Each year 300 of these plates are needed to hold a fresh strand of cord down until a knotter's jaw is back over it. Plate and jaw ride on one support, which tilts back 14.8° and returns at every tie; from the tilt axis, with the support upright, the strand's plane is 14 mm in front, the jaw's tip 21.6 mm in front and 131 mm up, and the support's free flat face spans 20 to 40 mm in front and 38 to 76 mm up. Upright, the plate must stand clear of the strand's plane and turn aside a strand coming down from above; it must stay within 4 mm of the support's face, leave an 8 mm thick needle free in that plane from 101 to 112 mm up, and bear wet cord that snaps at 110 N and leaves at 50°, pushing up with 110 × sin 50° = 84 N and sideways with 110 × (1 − cos 50°) = 39 N.

The plate reaches round the needle: a foot on the support, an upright in front of the needle's path, and a finger pointing back over it. It is laser-cut from 3 mm stainless 304, then tumbled and polished, because cord slides along its edge.

Upright, the fingertip stops 1.5 mm short of the strand's plane. About 0.7° of tilt brings it in, while the jaw's tip leaves only after 3.3°, so one of them always lies over the strand.

The finger's underside slopes 16° and turns almost level at full tilt. Where it crosses the plane it therefore stays between 125.6 and 128.2 mm up, below the returning jaw. The top slopes 35° at the tip, to turn the descending strand aside.

The finger's root is 10 mm deep. With the load at the fingertip, its bending stress is 84 × 36 / 51 + 39 × 36 / 15.4 = 150 MPa, below the 205 MPa at which 304 yields.

CAD program (CadQuery, mm):

```python
"""Cord return plate. CAM is the tilt axis; the solid's origin lies on it, in the support's face, with X to the rear, Y up and Z away from the support."""

from math import cos, radians, sin
import cadquery as cq


def polar(radius, angle, about):
    return about + cq.Vector(radius * cos(radians(angle)), radius * sin(radians(angle)))


T3 = 3.04
CLEAR = {3: 3.4, 4: 4.5, 5: 5.5, 6: 6.6, 8: 9}
NEEDLE_Y = -138
MOTOR = cq.Vector(39, 158)
WORM_CENTRES = 40
MAIN = cq.Vector(75, MOTOR.y - WORM_CENTRES)
CAM = cq.Vector(-124, MAIN.y)
RETURN_TIP = cq.Vector(NEEDLE_Y, 245.5)
RETURN_TIP_R = 1.2
RETURN_L, RETURN_SLOPE, RETURN_LEAD_L, RETURN_LEAD = 42, 16, 10, 35  # the strand slides along the sloping underside; the lead-in on top turns the needle's strand aside
RETURN_W, RETURN_KNEE_Z, RETURN_EDGE, RETURN_SCREWS = 12, 204, 8, [cq.Vector(-155, 186), cq.Vector(-155, 166)]


def seen_from(origin, corners):
    return [(x - origin.x, y - origin.y, r) for x, y, r in corners]


def slab(corners, thickness):
    """A polygon plate; the third number rounds that corner."""
    body = cq.Workplane("XY").polyline([(x, y) for x, y, r in corners]).close().extrude(thickness)
    for x, y, r in corners:
        body = body.edges("|Z").edges(cq.selectors.NearestToPointSelector((x, y, thickness / 2))).fillet(r)
    return body


throat, crown = polar(RETURN_L, 180 + RETURN_SLOPE, RETURN_TIP), polar(RETURN_LEAD_L, 180 - RETURN_LEAD, RETURN_TIP)
(upper, lower), front = RETURN_SCREWS, throat.x - RETURN_W
finger = [(throat.x, throat.y, 5), (RETURN_TIP.x, RETURN_TIP.y, RETURN_TIP_R), (crown.x, crown.y, 4), (front, throat.y + RETURN_EDGE, 10)]
foot = [(lower.x - RETURN_EDGE, lower.y - RETURN_EDGE, 6), (lower.x + RETURN_EDGE, lower.y - RETURN_EDGE, 6), (upper.x + RETURN_EDGE, upper.y + RETURN_EDGE, 6)]

# the needle passes under the finger
piece = slab(seen_from(CAM, [*finger, (front, RETURN_KNEE_Z - RETURN_EDGE, 20), *foot, (throat.x, RETURN_KNEE_Z, 10)]), T3)
piece = (
    piece.faces(">Z")
    .workplane(origin=(0, 0, T3))
    .pushPoints([(p.x - CAM.x, p.y - CAM.y) for p in RETURN_SCREWS])
    .hole(CLEAR[5])
)

result = piece
```
